The left drive wheel of a small driverless truck sits on a right-angle reducer. This part fixes the reducer to the truck's side plate and sets where the axle is.

From the axle, x rearward and z up; depth outward from the side plate's outer face:
- Side plate: 15.9 mm steel, from x −62 to 53, reaching well above. It has a rough window, x ±34, z −34 to 62, for the reducer's body. It may be drilled, reamed and tapped elsewhere.
- Reducer: mounting face at depth 0, nose 60 mm across pointing outward, four M6 threads 16 deep on a 74 mm circle, at 45°.
- Wheel: 180 mm across, inner face at depth 15. Its inner side is hollow within 126 mm diameter.
- Base plate: top at z −51.
- The fork's shank slides up and down behind x 57.

Wheel load 1.2 kN, acting at depth 39; peak torque 66 N·m. 300 of this hand a year.

Only 15 mm lies between side plate and wheel, so this is a flat plate: S355, 12.7 thick, which leaves 2.4 mm to the wheel. It is laser-cut. The pilot bore, dowel holes and screw holes are then machined in one setting, since they decide where the axle lies.

The reducer's nose sits in a 60 mm bore. Its four M6 screws may have ordinary heads, because they stand in the wheel's hollow. Most of the five M8 screws into the side plate lie partly under the rim or tread, so all five are countersunk flush.

The plate spans the window and bears on the steel round it. It runs from x −62 to 55, 2 mm short of the moving shank, and stays 3 mm above the base. A narrower tongue reaches up past the window to the fifth screw, at z 96.

Two 6 mm dowel holes, 91 mm apart, set the position. If the screws slipped, each pin would take 66 / 0.091 = 725 N from the torque, and 600 N from the wheel load.

The model, in CadQuery:

```python
"""Drive bracket."""

import cadquery as cq

PLATE_13 = 12.7
PLATE_19 = 19.05
CLEAR = {3: 3.4, 4: 4.5, 5: 5.5, 6: 6.6, 8: 9, 10: 11, 12: 13.5}  # ISO 273 medium
SUNK_HEAD = {4: (8.96, 2.5), 8: (17.92, 5)}  # ISO 10642: diameter, key
CLEARANCE = 20
AXLE_X, WHEEL_D = 324, 180
AXLE_Z = WHEEL_D / 2
BASE_TOP = CLEARANCE + PLATE_19
RAIL_X = 376
RAIL_SEAT = 4
MAST_FRONT_X = 262
MAST_REAR_X = RAIL_X + RAIL_SEAT
CHEEK_REAR_X = MAST_REAR_X - 3
GEAR = 64
GEAR_PILOT = 60
GEAR_BOLTS = 74
BRACKET_BOLTS = [(-48, -28), (-48, 38), (43, -28), (43, 38), (0, 96)]  # about the axle
BRACKET_DOWELS = [(-48, 5), (43, 5)]


def make_drive_bracket():
    """Locates the reducer on the axle; the origin is on the axle, at the side plate's outer face. x runs rearward, y up (the brief's z) and z outward (its depth)."""
    front, rear, foot = MAST_FRONT_X - AXLE_X, CHEEK_REAR_X + 2 - AXLE_X, BASE_TOP + 3 - AXLE_Z
    plate = (
        cq.Workplane("XY")
        .polyline([(front, foot), (rear, foot), (rear, 52), (GEAR / 2, 72), (GEAR / 2, 112), (-GEAR / 2, 112), (-GEAR / 2, 72), (front, 52)])
        .close()
        .extrude(PLATE_13)
    )
    plate = plate.edges("|Z and (<X or >X)").fillet(6)
    plate = plate.edges("|Z and >Y").fillet(8)
    plate = plate.edges(cq.selectors.BoxSelector((-GEAR / 2 - 1, 71, -1), (GEAR / 2 + 1, 73, PLATE_13 + 1))).fillet(10)
    return (
        plate.faces(">Z")
        .workplane(origin=(0, 0, 0))
        .pushPoints([(0, 0)])
        .hole(GEAR_PILOT)
        .polarArray(GEAR_BOLTS / 2, 45, 360, 4)
        .hole(CLEAR[6])
        .pushPoints(BRACKET_DOWELS)
        .hole(6)
        .pushPoints(BRACKET_BOLTS)
        .cskHole(CLEAR[8], SUNK_HEAD[8][0], 90)
    )


result = make_drive_bracket()
```
